A cargo deck has two side rails, 540 mm apart inside and 50 mm deep. Design the cross beam that joins them near the middle of the deck. It supports the deck sheet, holds one end of the battery's strap, and carries two lugs for an actuator.

Distances across are from the deck's centre line, right positive; depths are from the rails' top. The sheet rests on top and is screwed at -180 and 180 mm. The strap needs an M5 thread from below at -70 mm. The lugs join the front face at 155.5 and 186.5 mm, between depths of 6 and 47 mm. The battery's front stands 13 mm behind the beam's centre line.

Loads: 490 N of cargo anywhere along it, and 630 N up or down at the lugs. We build five decks a year.

The lugs decide the depth. Their roots reach 47 mm down, so the beam is as deep as the rails: 6061-T6 box tube, 25 x 50 x 2, stood on edge. At 25 mm wide it leaves the battery 0.5 mm, and so also keeps it from sliding forward.

It is sawn square to 540 mm, to be welded between the rails, and drilled in a jig.

With all the cargo at the middle and the lugs pressing the same way, the bending moment is 66 + 31 = 97 N m. At the middle, less the pilot hole there, that is 29 MPa.

The top has 3.4 mm pilot holes at -180, 0 and 180 mm. The sheet's tapping screws take the outer two; the middle one stays empty and may be left out. A 7 mm hole below takes an M5 rivet nut, since a 2 mm wall is too thin for a useful thread.

CAD program (CadQuery, mm):

```python
"""Deck beam. x runs across the deck to the right, y to the front; z = 0 is the beam's mid-depth, 25 mm below the rails' top."""

import cadquery as cq

DECK_TUBE = (25, 50, 2)
TUBE_R = 1
PILOT = 3.4
RIVET_NUT = (7, 8.5, 0.5, 11)
SIDE_W = 308  # half the width that the deck comes down into
DECK_GAP = 13  # room left free at each side of the deck
DECK_W = SIDE_W - DECK_GAP
CROSS_L = 2 * (DECK_W - DECK_TUBE[0])
LIGHT_X = (-321.5, -88.5)
ANCHOR_X = -212.5
SHEET_SCREW_Y = (-180, 0, 180)
BATTERY_AT = ((ANCHOR_X + LIGHT_X[1]) / 2, -70)


def holes(z, places, d, depth):
    """Holes that go up from z, or down if the depth is negative."""
    return cq.Workplane("XY", origin=(0, 0, z)).pushPoints(places).circle(d / 2).extrude(depth)


def tube(section, length):
    """A length of box tube along X."""
    w, h, wall = section
    bore = cq.Workplane("XY").box(length, w - 2 * wall, h - 2 * wall)
    return cq.Workplane("XY").box(length, w, h).edges("|X").fillet(TUBE_R).cut(bore)


def top_holes(section, places, d):
    return holes(section[1] / 2, places, d, -(section[2] + 1))


def bottom_holes(section, places, d):
    return holes(-section[1] / 2, places, d, section[2] + 1)


result = (
    tube(DECK_TUBE, CROSS_L)
    .cut(top_holes(DECK_TUBE, [(y, 0) for y in SHEET_SCREW_Y], PILOT))
    .cut(bottom_holes(DECK_TUBE, [(BATTERY_AT[1], 0)], RIVET_NUT[0]))
)
```
